A vacuum door 254 mm wide swings through 90° on this shaft, driven from one end with up to 12 N m. From the door's middle, plain plastic bearings of 14 mm bore and 20 mm width are centred at ±138 mm; the door's back lies 3 mm from the axis and takes M4 screws at ±35 and ±105 mm; the actuator's bore, 13.95 mm with a flat 5 mm from its axis, spans 220 to 250 mm. One of the two shafts in each machine runs in vacuum and passes a 14 mm lip seal at 204 to 210 mm, it must go in endwise through bearings already screwed down, and 120 are needed a year.

Endwise fitting rules out shoulders, so the shaft has one diameter over its 398 mm. The bar's limits are 13.92 and 13.94 mm, which leaves 0.06 to 0.08 mm of play in the bearings. Type 304 resists vacuum service and cleaning; the bar is ground because the lip seal runs on it.

Two flats span the door with 0.2 mm to spare at each end, and so also locate it sideways. One lies 3 mm from the axis for the door's back, the other 5 mm on the far side for the screw heads. Four 4.5 mm holes pass between them.

The driven end has a third flat, 31 mm long, for the actuator. With the very sizes of the actuator's bore, 13.95 and 5 mm, shaft and flat would leave no play to slide it on. The bar's limits give it 0.01 to 0.03 mm, and this flat's, 4.95 and 4.98 mm from the axis, give 0.02 to 0.05 mm. The program draws the middle of each, 13.93 and 4.965 mm.

At 12 N m the 8 mm thick web carries about 64 MPa of shear, against about 118 at yield. The door, screwed along it, shares the torque at the holes. Both ends have 1 mm chamfers to enter bearings and seal. The seal goes on after the shaft, over the driven end, where the third flat's square edges can cut its lip: the program draws them square, with a note that they are rounded off by 0.3 mm at the bench, and a thin sleeve covers them while the seal slides over.

CAD program (CadQuery, mm):

```python
"""Door shaft. Along z, the actuator's end uppermost."""

import cadquery as cq

CLEAR = {3: 3.4, 4: 4.5, 5: 5.5, 6: 6.6, 8: 9}

DOOR_W = 254
DOOR_SHAFT_D, DOOR_BLOCK_Y, DOOR_BLOCK_W = 14, 138, 20
BRACKET_T = 10
LOCK_HALF = 210
# Both slide into the actuator's bore of 13.95, whose flat lies 5 from the axis
SHAFT_PLAY = 0.07  # in the bearings; the bar's limits are 13.92 and 13.94
END_FLAT = 4.965  # from the axis; limits 4.95 and 4.98

end = LOCK_HALF + BRACKET_T + 30
start = -DOOR_BLOCK_Y - DOOR_BLOCK_W / 2

part = (
    cq.Workplane("XY", origin=(0, 0, start))
    .circle((DOOR_SHAFT_D - SHAFT_PLAY) / 2)
    .extrude(end - start)
    .edges("%CIRCLE")
    .chamfer(1)
)
for x0, x1 in ((-8, -3), (5, 8)):
    flat = cq.Workplane("XY").box(x1 - x0, 16, DOOR_W + 0.4)
    part = part.cut(flat.translate(((x0 + x1) / 2, 0, 0)))

# Drawn square; round off all edges of this flat by 0.3 at the bench, since the seal's lip passes over them
end_flat = cq.Workplane("XY").box(3, 16, 31, centered=(False, True, False))
part = part.cut(end_flat.translate((END_FLAT, 0, end - 31)))

door_screws = cq.Workplane("YZ").rarray(1, 70, 1, 4).circle(CLEAR[4] / 2).extrude(8, both=True)
result = part.cut(door_screws)
```
